A small motor must not buzz into the gyroscope of its quadcopter, nor shift upward in its pod. Design the piece between the motor's top and the pod's lip.

All heights are above the floor, on the motor's axis. The can is 7 mm across and its top face lies at 21.8 mm; a 2.4 mm bearing boss rises from it to 22.6 mm. The pod's lip has its underside at 22.35 mm, its top at 23.3 mm and a 6.3 mm hole. Three ribs under the lip leave a 6.8 mm circle. A spring pad below keeps the motor pressed upward.

The propeller's hub, 3.6 mm across, turns from 23.3 mm upward, and its blades sweep down to 24.25 mm. Neither may touch. The piece goes in from below before the motor and must not fall out meanwhile. We need 200,000 a year.

A soft piece trapped between two hard faces needs no fastening, so I make a stepped ring in TPE, injection moulded and parted at its flange.

The flange fills the gap between can and lip: 22.35 − 21.8 = 0.55 mm. At 6.9 mm across it is nipped by the ribs' 6.8 mm circle, which holds it until the motor arrives. The collar above is 6.2 mm across and drops into the 6.3 mm hole.

The 4.4 mm bore leaves the 3.6 mm hub 0.4 mm all round. The top stands at 23.6 mm, just proud of the lip, and stays 0.65 mm under the blades. Its edges are rounded by 0.35 mm.

The ring alone does not keep the buzz from the gyroscope. It cushions only the can's top; the pod's hard nylon ribs, which open slightly downward from their 6.8 mm circle, bite the can's side by about 0.08 mm each and carry its sideways shake past the ring. The rotor hovers at 19,500 rpm, which is 325 Hz, so I ask the designer of the gyroscope's board to pass its signal through a second-order low-pass filter at 100 Hz, which leaves about (100 / 325)² = 9% of that buzz.

CAD program (build123d, mm):

```python
"""Motor ring."""

from build123d import *

POD_WALL = 0.95
POD_TOP = (4.8, 23.3)
RING_D, RING_BORE, RING_TOP, RING_FLANGE_D = 6.2, 4.4, 23.6, 6.9
CAN_L = 16.5
MOTOR_Z = 5.3
LIP_Z = POD_TOP[1] - POD_WALL

can_top = MOTOR_Z + CAN_L
with BuildPart() as ring:
    with BuildSketch(Plane.XZ):
        Polygon((RING_BORE / 2, can_top), (RING_FLANGE_D / 2, can_top), (RING_FLANGE_D / 2, LIP_Z), (RING_D / 2, LIP_Z), (RING_D / 2, RING_TOP), (RING_BORE / 2, RING_TOP), align=None)
        fillet(vertices().group_by(Axis.Y)[-1], 0.35)
    revolve()

result = ring.part
```
